A servo motor's rotor, running at up to 3000 r/min, has to be balanced by adding small weights near each end of its core. This part carries them at the front, and the core is pushed up against it.

Take the rear face of the shaft's 52 mm collar as the datum. Behind it lies a seat of 48 mm js6, 3.5 mm long, and then the 45 mm seat of the core. The core's front face must come to rest 4 mm behind the collar. The part arrives from the rear, over the whole core seat, and must not score it.

The core is 83 mm across. Magnets on it reach a radius of 45.7 mm and begin just behind its front face, so their field must not be shorted. Insulators around the part leave a bore of 94.6 mm. 6,000 a year.

Steel next to the ends of the magnets would draw off part of their field, so the ring is brass. It is blanked from 4 mm sheet, which is the distance from collar to core, and then bored for its seat.

The bore is 47.9 mm H7, about 0.1 mm under the seat, so it presses on and stays put. On its way it clears the 45 mm core seat by almost 1.5 mm all round and grips only over the last 3.5 mm. A 0.5 mm chamfer on the leading edge starts it on the step.

The outside is 88 mm. That backs the core and most of the magnets' thickness, and leaves 3.3 mm to the insulators. Twelve 5 mm holes on a 70 mm circle take balancing putty, so weight can be added every 30 degrees without drilling the rotor.

The part in build123d (millimetres):

```python
"""Front balance ring."""

from build123d import *

LEAD_IN = 0.5
RING_D, RING_T, RING_GRIP, RING_HOLE_D, RING_HOLE_R, RING_HOLES = 88, 4, 0.1, 5, 35, 12
RING_SEAT_D = 48
BASE = (Align.CENTER, Align.CENTER, Align.MIN)
seat = RING_SEAT_D

with BuildPart() as ring:
    Cylinder(RING_D / 2, RING_T, align=BASE)
    Hole((seat - RING_GRIP) / 2)
    chamfer(ring.edges().filter_by(GeomType.CIRCLE).group_by(Edge.radius)[0].sort_by(Axis.Z)[0], LEAD_IN)
    with PolarLocations(RING_HOLE_R, RING_HOLES):
        Hole(RING_HOLE_D / 2)

result = ring.part
```
